- Holds an exercise bike's flywheel at its place between the frame plates, on the left side of a fixed spindle.
- Spindle: 12 mm across, clamped by nuts outside the plates. The clamping force passes through this part.
- Inner end: bears on the inner ring of a 6001 bearing, 12 mm bore. The ring is about 17 mm across; the outer ring and the hub round it turn, with faces flush with the inner ring.
- Outer end: bears on a steel plate 42 mm from the bearing's face. The spindle passes through the plate in a slot 12.4 mm high and 20.4 mm long, and is moved along it to set a belt.
- Indoors, near sweat.
- 4,000 a year.

The two ends ask for different diameters. At the bearing, only the inner ring may be touched, so the spacer has a nose 16 mm across and 1.5 mm long. At the plate, it must bridge a slot 12.4 mm high. A body 20 mm across leaves 3.8 mm of land above and below the slot, wherever the spindle stands in it. Without the nose, the 20 mm body could rub on the bearing's turning seal.

The length is 42 mm, from bearing to plate. The bore is 12.4 mm, so it slides freely over the spindle.

The nose is the weakest place. Its ring of 80 mm² in S235 steel yields at about 19 kN, and the nuts' clamping force must keep below that.

It is turned and parted from tube, then zinc plated against rust.

The model, in CadQuery:

```python
"""Left spacer. Its nose bears on an inner ring, and its wide end bridges the dropout's slot."""

import cadquery as cq

POST = 38
LEG_Y = 87
DROPOUT_Y = LEG_Y - POST / 2
HUB_LEFT = 26
AXLE_SLEEVE = (16, 1.8)
SPACER_D, SPACER_NOSE = 20, 1.5

length = DROPOUT_Y - HUB_LEFT

nose, bore = AXLE_SLEEVE[0] / 2, AXLE_SLEEVE[0] / 2 - AXLE_SLEEVE[1]

result = (
    cq.Workplane("XY")
    .circle(nose)
    .extrude(SPACER_NOSE)
    .faces(">Z")
    .workplane()
    .circle(SPACER_D / 2)
    .extrude(length - SPACER_NOSE)
    .faces(">Z")
    .workplane()
    .hole(2 * bore)
)
```
